Every run of a DNA test uses up one chip; 20 a year ship in new instruments, and each instrument then uses about 200 a year. The chip leads a plug of 10 to 25 µl back and forth between two heated zones against trapped air, at up to 2.4 bar, or 3.1 bar at the inlet if it is blocked. Its underside is closed by a bonded 0.2 mm film that lies on heater blocks of 16 x 11 mm, centred at y -14, 0 and 14 from the chip's middle, at 66, 98 and 98 °C. The third block warms the trapped air, about 100 µl of it in a reservoir. A camera looks from above. Four 2.53 mm pins stand at ±18, ±28, in a nest bed 64.6 mm long with its +x +y corner filled. A clamp frame presses on the top outside x -10 to 18, y ±24.5. Air and sample enter within that opening by a 6 % female Luer cone, at x 11.6, y -18.4.

Thousands a year, thrown away after use, call for moulding. Polycarbonate is clear and stays solid at 98 °C. All grooves open downward to the film and have 3° of draft, so a two-part mould needs no slides.

The plate is 43 x 64 x 2 mm. Each of the plug's two zones holds a meander of five legs in a channel 0.8 mm wide, 74 mm long; 25 µl fills about 41 mm, so the whole plug sits over one block. The air chamber is 11 x 3 mm and 3.5 mm deep, under a raised 1.2 mm roof.

One round hole of 2.7 mm and one slot locate the chip; the other two holes are 3.1 mm, so four pins never fight each other. Funnels underneath find the pins, and a 3 mm cut corner sets the direction. The viewing windows are sunk 0.2 mm below the top. The Luer inlet rises 10 mm above the plate.

The model, in CadQuery:

```python
"""Chip body."""

import math
import cadquery as cq


def corners(dx, dy, x=0, y=0):
    return [(x + i * dx / 2, y + j * dy / 2) for i in (-1, 1) for j in (-1, 1)]


CHIP_W = 43
CHIP_L = 64
CHIP_T = 2
CHIP_R = 1
DRAFT = 3
CHIP_KEY = 3  # one corner is cut off and filled in the nest, so that the chip goes in one way only
CHIP_PIN_DX = 36
CHIP_PIN_DY = 56
CHIP_PINS = corners(CHIP_PIN_DX, CHIP_PIN_DY)
CHIP_HOLE = 2.7
CHIP_SLOT = 3.3
CHIP_FREE_HOLE = 3.1
CHIP_FUNNEL = 3.9
ZONE_L, ZONE_W, ZONE_PITCH, ZONE_SINK = 16, 11, 14, 0.2
ZONES = [k * ZONE_PITCH for k in (-1, 0, 1)]  # annealing, denaturing, air chamber
CHANNEL, LEG_PITCH, LEG_HALF = 0.8, 2.2, 6
LEGS = [zone + k * LEG_PITCH for zone in ZONES[:2] for k in range(-2, 3)]
SPOT_D, SPOT_X = 1.4, 4  # the two points where the plug is detected
CHAMBER_L, CHAMBER_W, CHAMBER_H, CHAMBER_WALL = 11, 3, 3.5, 1.2  # its depth keeps the working pressure under 2.4 bar
EJECTORS, EJECTOR_D, MARK_SINK = [(-5.5, -23), (11, -25), (-11, -11.5), (11, -11.5), (-11, 1), (-6, 8.5), (6, 8.5), (0, 20)], 5, 0.3
MOULD_MARKS = [(-6, 3), (6, 2)]  # x and diameter of the cavity's two stamps, between the meanders
INLET_X, INLET_H, INLET_D, INLET_RIM = 11.6, 10, 6.6, 8
LUER_MOUTH = 4.3
LUER_TAPER = 0.06


def turned(points):
    """A round piece on the inlet's axis, from its half section (r, z)."""
    section = cq.Workplane("XZ", origin=(INLET_X, LEGS[0], 0)).polyline(points).close()
    return section.revolve(360, (0, 0, 0), (0, 1, 0))


def keyed(wide, long, play, radius):
    """A rectangle whose corner is cut along the chip's key, with that much play outward."""
    cut = (CHIP_W + CHIP_L) / 2 - CHIP_KEY + play * math.sqrt(2)
    x, y = wide / 2, long / 2
    outline = [(-x, -y), (x, -y), (x, cut - x), (cut - y, y), (-x, y), (-x, -y)]
    return cq.Sketch().polygon(outline).vertices().fillet(radius)


def rounded(wide, long, radius):
    return cq.Sketch().rect(wide, long).vertices().fillet(radius)


def chip_hole(x, y, d, long=0):
    hole = cq.Workplane("XY", origin=(x, y, 0))
    return hole.slot2D(long + d, d, 90) if long else hole.circle(d / 2)


CHIP_HOLES = [(CHIP_FREE_HOLE, 0), (CHIP_FREE_HOLE, 0), (CHIP_HOLE, CHIP_SLOT - CHIP_HOLE), (CHIP_HOLE, 0)]


def chip_holes():
    """Each has a funnel underneath that finds its pin."""
    room = cq.Workplane("XY")
    widening = 2 * CHIP_T * math.tan(math.radians(DRAFT))  # d is the size at the top
    for (x, y), (d, long) in zip(CHIP_PINS, CHIP_HOLES):
        hole = chip_hole(x, y, d + widening, long).extrude(CHIP_T, taper=DRAFT)
        funnel = chip_hole(x, y, CHIP_FUNNEL, long).extrude((CHIP_FUNNEL - d) / 2, taper=45)
        room = room.add(hole.union(funnel))
    return room.combine()


def chip_channels():
    """Inlet leg, two meanders, their link, and the bow to the air chamber."""
    stops = LEGS + [ZONES[2]]
    channel = cq.Sketch()
    for k, (a, b) in enumerate(zip(stops, stops[1:])):
        side = 1 if k % 2 else -1
        channel = (
            channel.push([(side * LEG_HALF, (a + b) / 2)])
            .circle((b - a + CHANNEL) / 2)
            .circle((b - a - CHANNEL) / 2, mode="s")
            .reset()
        )
    channel = (
        channel.rect(2 * LEG_HALF, CHIP_L, mode="s")
        .push([(0, y) for y in LEGS])
        .rect(2 * LEG_HALF, CHANNEL)
        .reset()
        .push([(LEG_HALF / 2, ZONES[2])])
        .rect(LEG_HALF, CHANNEL)
        .reset()
        .push([(INLET_X / 2, LEGS[0])])
        .rect(INLET_X, CHANNEL)
        .reset()
        .push([(-SPOT_X, LEGS[0]), (SPOT_X, LEGS[-1]), (INLET_X, LEGS[0])])
        .circle(SPOT_D / 2)
        .reset()
        .clean()
    )
    chamber = (
        cq.Workplane("XY", origin=(0, ZONES[2], 0))
        .placeSketch(rounded(CHAMBER_L, CHAMBER_W, 0.8))
        .extrude(CHAMBER_H, taper=DRAFT)
    )
    return cq.Workplane("XY").placeSketch(channel).extrude(CHANNEL, taper=DRAFT).union(chamber)


top = CHIP_T + INLET_H
cone_end = (LUER_MOUTH - LUER_TAPER * 8) / 2
inlet = turned([(0, CHIP_T - ZONE_SINK), (INLET_RIM / 2, CHIP_T - ZONE_SINK), (INLET_RIM / 2 - 0.05, CHIP_T + 0.8), (INLET_D / 2 + 0.1, CHIP_T + 0.8), (INLET_D / 2 - 0.1, top), (0, top)])
well = turned([(0, 0), (SPOT_D / 2, 0), (SPOT_D / 2, CHIP_T), (cone_end, top - 8), (LUER_MOUTH / 2, top), (0, top)])  # female Luer cone

# polished windows
windows = (
    cq.Workplane("XY", origin=(0, 0, CHIP_T))
    .pushPoints([(0, y) for y in ZONES])
    .rect(ZONE_L, ZONE_W)
    .extrude(-ZONE_SINK)
)

marks = cq.Workplane("XY", origin=(0, 0, CHIP_T)).pushPoints(EJECTORS).circle(EJECTOR_D / 2)
for x, d in MOULD_MARKS:
    marks = marks.moveTo(x, -ZONE_PITCH / 2).circle(d / 2)
marks = marks.extrude(-MARK_SINK)

chamber_wall = (
    cq.Workplane("XY", origin=(0, ZONES[2], CHIP_T - ZONE_SINK))
    .placeSketch(rounded(CHAMBER_L + 2 * CHAMBER_WALL, CHAMBER_W + 2 * CHAMBER_WALL, 2))
    .extrude(CHAMBER_H + CHAMBER_WALL - CHIP_T + ZONE_SINK, taper=DRAFT)
)

chip = (
    cq.Workplane("XY")
    .placeSketch(keyed(CHIP_W, CHIP_L, 0, CHIP_R))
    .extrude(CHIP_T, taper=DRAFT)
    .cut(windows)
    .cut(marks)
    .union(chamber_wall)
    .union(inlet)
    .cut(well)
    .cut(chip_channels())
    .cut(chip_holes())
)

result = chip
```
